Walls must be kept off the two right-hand propellers of a small quadcopter, and this guard does that and carries two feet. From the floor under the middle of the rotors (x aft, y right, z up), it rests on supports whose tops fall outward at 30 degrees and are 34.3 mm high at y 8.5. Upright countersunk screws come down at (-28.3, 8.5), 1.6 mm with a 3 mm head, and at (0, 18) and (48.7, 15.4), M2 with a 3.8 mm head. A strap's lip, 6 mm wide, stands at x 0 out to y 14.4. Soft feet grip its outer corners at (±42.3, 58). The propellers turn about (±28.3, 28.3) with 22.5 mm radius, 8 to 13 mm up. A radio antenna is taped underneath along x 0. A landing lifts one foot with 20 N. We need 800 a year.

The supports already set a 30 degree slope, and a flat plate on it comes down to blade height just where it has to fence the tips. So the guard is 2 mm FR4, routed flat. Glass laminate does not conduct, which matters with an antenna taped to it.

The outer bar passes 1.5 mm outside the blade tips. Large windows leave a 4 mm rib at x 0, which also takes the antenna, and a rear rail of 2.6 mm. The foot load, 17.3 N square to the plate on a 40 mm lever, gives about 160 MPa if rail and rib share it, and 400 MPa in the rail alone, so it must be tested.

An upright screw shifts 1.15 mm between the faces of a sloping 2 mm plate. The holes are therefore slots, 1.8 mm longer than wide, with conical seats sunk upright so that the heads pull straight down. A notch in the inner edge takes the strap's lip.

The part in CadQuery (millimetres):

```python
"""Guard right, drawn lying flat with its underside on z = 0.

x runs aft from the middle of the rotors, and y down the slope from the ridge: the line at the brief's y 0, 41.5 over the floor, that the top face would reach if it ran on up the slope.
"""

from math import cos, radians, sin, sqrt, tan
import cadquery as cq

STACK_PITCH = 25.5  # the whoop board pattern: 25.5 mm square, M2
STACK_R = STACK_PITCH / sqrt(2)
M16_CLEAR = 1.8
M2_CLEAR = 2.2
FRONT_SCREW, MID_SCREW, REAR_SCREW = (-28.3, 8.5), (0, STACK_R), (48.7, 15.4)
M16_HEAD, M2_HEAD, HEAD_SUNK = 3, 3.8, 0.1  # countersunk heads, and how far they lie under the rim of their seats
GUARD_T = 2
SLOPE = 30
RIDGE_Z = 41.5
RAIL_S, NOTCH_S, BAR_MIDDLE_S = 15, 16.7, 59.9
FOOT_CORNER = (42.3, 66.9)
RIB_W = 4
GUARD_OUTLINE = [(-50.5, 12, 1.5), (-34, 12, 1), (-30.8, 7.1, 1), (-26, 7.1, 1.2), (-24.3, RAIL_S, 1.5), (-4.8, RAIL_S, 1), (-3.5, NOTCH_S, 0.8), (3.5, NOTCH_S, 0.8),
                 (4.8, RAIL_S, 1), (50.5, RAIL_S, 2), (53.8, 18, 2), (53.8, 44.5, 3), (*FOOT_CORNER, 3), (0, BAR_MIDDLE_S, 15), (-FOOT_CORNER[0], FOOT_CORNER[1], 3), (-54.5, 43, 3), (-56, 21.5, 2)]
RIB_SIDE = [(RIB_W / 2, 57.5, 3.5), (RIB_W / 2, 33, 5), (3.6, 25, 5), (3.7, 22.5, 2), (7.8, 17.4, 3)]
WINDOW_CORNER = (40.8, 63.9, 6)
REAR_WINDOW = [(43.2, 17.4, 1), (43.5, 19.8, 1), (49.5, 24.6, 1.5), (51.2, 24.9, 0.8), (51.2, 43.6, 3), WINDOW_CORNER, *RIB_SIDE]
FRONT_WINDOW = [(-31.8, 16.8, 1), (-33, 15.3, 1), (-47, 15.3, 1), (-51.5, 26, 2), (-51.5, 42.8, 3), *[(-x, s, r) for x, s, r in (WINDOW_CORNER, *RIB_SIDE)]]
HEAD_PROUD = 0.2  # the top of a head over the guard, on the screw's axis
KEYHOLE_UP, KEYHOLE_DOWN = 0.4, 2.2
GUARD_SEATS = [(FRONT_SCREW, M16_HEAD, M16_CLEAR), (MID_SCREW, M2_HEAD, M2_CLEAR), (REAR_SCREW, M2_HEAD, M2_CLEAR)]


def guard_top(y):
    return RIDGE_Z - abs(y) * tan(radians(SLOPE))


def head_z(screw):
    return guard_top(screw[1]) + HEAD_PROUD


def rounded(corners):
    """A closed outline through corners (x, y, radius)."""
    points = [cq.Vector(x, y, 0) for x, y, _ in corners]
    outline = cq.Workplane("XY")
    for i, (_, _, r) in enumerate(corners):
        corner = points[i]
        back = (points[i - 1] - corner).normalized()
        ahead = (points[(i + 1) % len(points)] - corner).normalized()
        half = back.getAngle(ahead) / 2
        start = corner + back * (r / tan(half))
        middle = corner + (back + ahead).normalized() * (r / sin(half) - r)
        end = corner + ahead * (r / tan(half))
        outline = outline.lineTo(start.x, start.y) if i else outline.moveTo(start.x, start.y)
        outline = outline.threePointArc((middle.x, middle.y), (end.x, end.y))
    return outline.close()


def guard_place():
    """The top face of the guard, with the origin on the ridge."""
    return cq.Location((0, 0, RIDGE_Z), (1, 0, 0), -SLOPE)


def guard_sole():
    """The same on its underside."""
    return guard_place() * cq.Location((0, 0, -GUARD_T))


def seat_place(screw):
    """The rim of a screw's seat in the guard, with z along the screw."""
    return guard_sole().inverse * cq.Location((screw[0], screw[1], head_z(screw) + HEAD_SUNK))


def screw_seat(head):
    """A 90 degree countersink with its rim on z = 0, and the way in for the head above it."""
    r = head / 2 + HEAD_SUNK
    return (
        cq.Workplane("XZ")
        .polyline([(0, -r), (r, 0), (r, 2 * GUARD_T), (0, 2 * GUARD_T)])
        .close()
        .revolve(360, (0, 0, 0), (0, 1, 0))
    )


guard = rounded(GUARD_OUTLINE).extrude(GUARD_T)
for window in (FRONT_WINDOW, REAR_WINDOW):
    guard = guard.cut(rounded(window).extrude(GUARD_T))

for (x, y), _, width in GUARD_SEATS:
    keyhole = (
        cq.Workplane("XY", origin=(x, y / cos(radians(SLOPE)) + (KEYHOLE_DOWN + KEYHOLE_UP) / 2, 0))
        .slot2D(KEYHOLE_DOWN - KEYHOLE_UP + width, width, 90)
        .extrude(GUARD_T)
    )
    guard = guard.cut(keyhole)

for screw, head, _ in GUARD_SEATS:
    guard = guard.cut(cq.Workplane(obj=screw_seat(head).val().moved(seat_place(screw))))

result = guard
```
